The nose camera of a toy drone sits in a two-part head that tilts on two trunnions. This is the front half. Sizes in mm from the middle of the tilt axis, z forward, x across, y down.

- The back half meets it at z -2.6 with an outline of 27 x 16 and corners of 3.2.
- Screws of 1.4 come from the back at (-9.3, -4.9) and (9.3, 4.9) and end at z 1.
- The trunnions, 5 across, enter from both sides on the axis. The finished front must drop over them from ahead.
- Camera module: body 8.5 square from z 3.3 to 6.3, then a barrel of 5.5 to z 8.7. The picture's horizon must be level.
- The tilt servo, held in the back half, reaches in to z 3.1, from x -4.5 to 9.5 and from y -3.1 to 3.1. Four tongues on the back's rim, 1.1 wide at x -2.5 and 3.9, reach in to z -1.4; their outer faces, at y -6.8 and 6.8, centre the front by its walls.
- A clear pane, 20 x 8 x 0.5 with corners of 2, covers the lens.
- The head turns between cheeks 28 apart; keep z below 11.
- 20 N may push up from below at z 0.
- Yearly need: 100,000.

A level horizon and a free trunnion decide the inside; the outside is a plain ABS shell with 1.1 mm walls, parted at the seam.

The lens barrel sits in a 5.65 mm bore, which centres the camera but would let it turn. Four ribs therefore stand beside the square body, at most 0.04 mm clear on each side, and set it level.

Each side wall has a slot 5.2 mm wide, round at the axis and open toward the seam. It slips over the trunnion from ahead, and the mould's core forms it without a slide. Under the 20 N knock each wall bears 10 / (5 x 1.1) = 1.8 MPa.

Two bosses with 1.1 mm pilot holes run 4.6 mm deep from the seam, 1 mm beyond the screws' points. They are tied into the corners.

The face tapers to 24 x 11.6 mm at z 9.4. A recess of 20.2 x 8.2 mm, 0.5 mm deep, takes the pane flush. The lens ends 0.2 mm behind it.

The model, in build123d:

```python
"""Camera front."""

import math
from build123d import *

WALL = 1.1
DRAFT = 1
PILOT = 1.1  # for thread-forming screws of 1.4
BOSS = 3.2
HEAD, HEAD_R, HEAD_FACE = (27, 16), 3.2, (24, 11.6)
HEAD_SEAM = -2.6
HEAD_BEZEL = 3.9
HEAD_FRONT = 9.4
HEAD_SCREWS, HEAD_SEAT_Z = [(-9.3, -4.9), (9.3, 4.9)], -7
PANE, PANE_T, PANE_R = (20, 8), 0.5, 2
SENSOR, SENSOR_H, BARREL_D, CAMERA_Z = 8.5, 3, 5.5, 3.3
TRUNNION_D = 5
MIN_Z = (Align.CENTER, Align.CENTER, Align.MIN)


def tan(degrees):
    return math.tan(math.radians(degrees))


def pair(*spots):
    """The spots and their mirror images in y, above and below the tilt axis."""
    return list(dict.fromkeys((x, side * y) for x, y in spots for side in (1, -1)))


def four(*spots):
    return pair(*spots, *((-x, y) for x, y in spots))


def drafted(outline, z0, z1, angle=DRAFT, true_at=None):
    """A prism on the outline from z0 to z1 that narrows by the angle toward z1; it has the outline's size at z0, or at true_at."""
    prism = Solid.extrude(outline.face().moved(Location((0, 0, z0))), (0, 0, z1 - z0))
    sides = [f for f in prism.faces() if abs(f.normal_at().Z) < 0.5]
    return prism.draft(sides, Plane((0, 0, z0 if true_at is None else true_at), z_dir=(0, 0, z1 - z0)), angle) if angle else prism


def pegs(spots, d, z0, z1, angle=0.0, mode=Mode.ADD):
    """A round boss or hole at each spot: d across at z0, widening by the angle toward z1."""
    with Locations(*[Location((x, y, z0), (0 if z1 > z0 else 180, 0, 0)) for x, y in spots]):
        if angle:
            Cone(d / 2, d / 2 + abs(z1 - z0) * tan(angle), abs(z1 - z0), align=MIN_Z, mode=mode)
        else:
            Cylinder(d / 2, abs(z1 - z0), align=MIN_Z, mode=mode)


def blocks(spots, size, z0, z1, angle=0.0, mode=Mode.ADD):
    """A rib or pocket at each spot: its size at z0, widening by the angle toward z1."""
    block = drafted(Face.make_rect(*size), z0, z1, -angle)
    with Locations(*spots):
        add(block, mode=mode)


def level(z):
    return Plane.XY.offset(z)


def head_skin(stations, inset=0):
    wires = []
    for z, (width, height) in stations:
        with BuildSketch(level(z)) as section:
            RectangleRounded(width - 2 * inset, height - 2 * inset, HEAD_R - inset)
        wires.append(section.sketch.face().outer_wire())
    return Solid.make_loft(wires, ruled=True)


def head_front_skin(inset=0):
    lean = 2 * (HEAD_BEZEL - HEAD_SEAM) * tan(DRAFT)
    front = HEAD_FRONT - inset - PANE_T * bool(inset)
    share = (front - HEAD_BEZEL) / (HEAD_FRONT - HEAD_BEZEL)
    bezel = [size - lean for size in HEAD]
    return head_skin([(HEAD_SEAM, HEAD), (HEAD_BEZEL, bezel), (front, [b + share * (f - b) for b, f in zip(bezel, HEAD_FACE)])], inset)


def trunnion_slot():
    """Half of the bearing in each side of the head; the back's rim closes it."""
    with BuildPart() as slot:
        with BuildSketch(Plane.YZ):
            with Locations((0, HEAD_SEAM)):
                SlotCenterToCenter(-2 * HEAD_SEAM, TRUNNION_D + 0.2, rotation=90)
        extrude(amount=HEAD[0], both=True)
    return slot.part


with BuildPart() as room:
    add(head_front_skin(WALL))
    pegs(HEAD_SCREWS, BOSS, HEAD_SEAM, HEAD_FRONT, 0.6, Mode.SUBTRACT)
    blocks([(x + math.copysign(1.8, x), y + math.copysign(1.3, y)) for x, y in HEAD_SCREWS], (3.6, 2.6), HEAD_SEAM, HEAD_FRONT, 0.6, Mode.SUBTRACT)
    pegs([(0, 0)], BARREL_D + 2.1, CAMERA_Z + SENSOR_H, HEAD_FRONT, mode=Mode.SUBTRACT)
    # four ribs set the module's square body level
    blocks(four((SENSOR / 2 - 0.9, SENSOR / 2 + 2.04)), (WALL, 4), CAMERA_Z + 0.5, HEAD_FRONT, 0.5, Mode.SUBTRACT)
with BuildPart() as front:
    add(head_front_skin())
    add(room.part, mode=Mode.SUBTRACT)
    add(trunnion_slot(), mode=Mode.SUBTRACT)
    pegs([(0, 0)], BARREL_D + 0.15, CAMERA_Z, HEAD_FRONT, mode=Mode.SUBTRACT)
    with BuildSketch(level(HEAD_FRONT)):
        RectangleRounded(PANE[0] + 0.2, PANE[1] + 0.2, PANE_R + 0.1)
    extrude(amount=-PANE_T, mode=Mode.SUBTRACT)
    pegs(HEAD_SCREWS, PILOT, HEAD_SEAM, HEAD_SEAT_Z + 9, mode=Mode.SUBTRACT)

result = front.part
```
